At each end of a crate carrier's deck stands a removable hoop that keeps the crates on and serves as the push handle. It plugs into two upright sockets with 26 mm bores, 596 mm between centres; with their top edge as datum, the bores are 48 mm deep and an M6 clamp screw acts 33 mm down. The handle's axis must be 142 mm above the datum, level with the side rails. Clamps and foam grips for a 25 mm bar go on the level part, which has to be straight for 250 mm to each side of the middle, where a post also meets it from below. Expect 400 N along the carrier on the handle, in any weather; 200 a year.

The clamps and grips fix the outside at 25 mm, and that also slides into the 26 mm sockets. So the hoop is one length of 25 mm tube in S235 with two bends and no welded corners.

The bends have a radius of 38 mm on the axis, about one and a half diameters. The bar then stays straight for 260 mm to each side, 10 mm more than the grips need. The legs go 45 mm into the sockets, past the clamp screws.

I choose a 1.6 mm wall. If all 400 N land on one leg, the moment at the socket's edge is 400 x 0.142 = 57 N m, or about 88 MPa, and the post's help isn't counted. The hoop is powder coated after the post is welded on.

The part in build123d (millimetres):

```python
"""Guard. The origin is the middle of the handle's axis and z is up, so the sockets' top edge lies at z = -142. TOP_BAR_Z and GUARD_FOOT are heights above the ground."""

from build123d import *

TUBE_D = 25
GUARD_WALL = 1.6
TOP_BAR_Z = 665
GUARD_HALF = 298
GUARD_BEND = 38
GUARD_FOOT = 478


def bent(points, radius, d, wall=0):
    """Rod or tube along straights and bends of one radius."""
    with BuildPart() as p:
        with BuildLine() as path:
            FilletPolyline(*points, radius=radius)
        with BuildSketch(Plane(points[0], z_dir=Vector(points[1]) - Vector(points[0]))):
            Circle(d / 2)
            if wall:
                Circle(d / 2 - wall, mode=Mode.SUBTRACT)
        sweep(path=path.wire())
    return p.part


def hoop(half, foot, bend, wall):
    drop = foot - TOP_BAR_Z
    return [(-half, 0, drop), (-half, 0, 0), (half, 0, 0), (half, 0, drop)], bend, TUBE_D, wall


GUARD = hoop(GUARD_HALF, GUARD_FOOT, GUARD_BEND, GUARD_WALL)

result = bent(*GUARD)
```
